Close the rear end of a robot joint, where its circuit board and plugs sit.

- The joint's barrel is 124 mm across outside. Its rear bore is 115 mm across for 14 mm of depth.
- Two screw holes pass the barrel's wall radially, opposite each other, 6 mm in from its end face. They take 3 mm screws, 12 mm long.
- Bends of 5 mm cable stand up to 12 mm beyond the end face, out to 41 mm from the axis. They must not be pinched.
- The cap is taken off to reach the plugs and carries no load. It moves with the arm beside people's hands during set-up, so no sharp edges.
- Dry indoor use; 20 a year.

Twenty a year do not justify a mould, and lugs under a dome are awkward to mill, so the cap is printed in PA12 powder. PA12 is tough enough for screws to cut their own thread and be refitted.

The dome is 22 mm high with a 2.5 mm roof, which leaves 19.5 mm inside: 7.5 mm over the cable bends. Its outside matches the barrel's 124 mm, and a 21 mm radius takes away nearly the whole edge. The inside has a 16 mm radius, so the roof stays flat out to 39 mm from the axis and the bends keep their room.

A lip 114.6 mm across enters the 115 mm bore by 3 mm and centres the cap. Two lugs, 10 mm wide and 7 mm thick, reach 11 mm into the barrel, past the screws at 6 mm. Screws could not be driven into solid lugs, and the cap could not be fixed. So each lug has a pilot hole of 2.4 mm: radial, right through its 7 mm, in the middle of its width and 6 mm in from the barrel's end face. The screws come from the side, so the dome stays unbroken.

CAD program (CadQuery, mm):

```python
"""Upper arm cap."""

import cadquery as cq

CAP_SEAT, CAP_SCREW_IN = 12, 6
BARREL, WALL = 124, 5
CHAMBER = BARREL - 2 * WALL


def cap(high, edge):
    """A cap on z = 0, with a lip for the barrel's rear bore and two lugs for its screws."""
    lip = CHAMBER + 0.6
    outer, seat, inner = BARREL / 2, lip / 2, lip / 2 - 2
    top, inner_edge = high - 2.5, max(edge - 5, 1)
    shell = (
        cq.Workplane("XZ")
        .moveTo(0, high)
        .lineTo(outer - edge, high)
        .tangentArcPoint((outer, high - edge), relative=False)
        .lineTo(outer, 0)
        .lineTo(seat, 0)
        .lineTo(seat, -3)
        .lineTo(inner, -3)
        .lineTo(inner, top - inner_edge)
        .tangentArcPoint((inner - inner_edge, top), relative=False)
        .lineTo(0, top)
        .close()
        .revolve(360, (0, 0), (0, 1))
    )
    lugs = (
        cq.Workplane("XZ")
        .polyline([(seat - 7, 1 - CAP_SEAT), (seat, 1 - CAP_SEAT), (seat, 0), (inner, 1), (seat - 7, -1)])
        .close()
        .revolve(360, (0, 0), (0, 1))
        .intersect(
            cq.Workplane("XY", origin=(0, 0, -CAP_SEAT))
            .box(10, 2 * lip, CAP_SEAT + 2, centered=(True, True, False))
        )
    )
    return shell.union(lugs)


# Pilot holes for the thread-forming screws, from outside right through each lug
pilots = cq.Workplane("XZ").center(0, -CAP_SCREW_IN).circle(2.4 / 2).extrude(BARREL / 2, both=True)

result = cap(22, 21).cut(pilots)
```
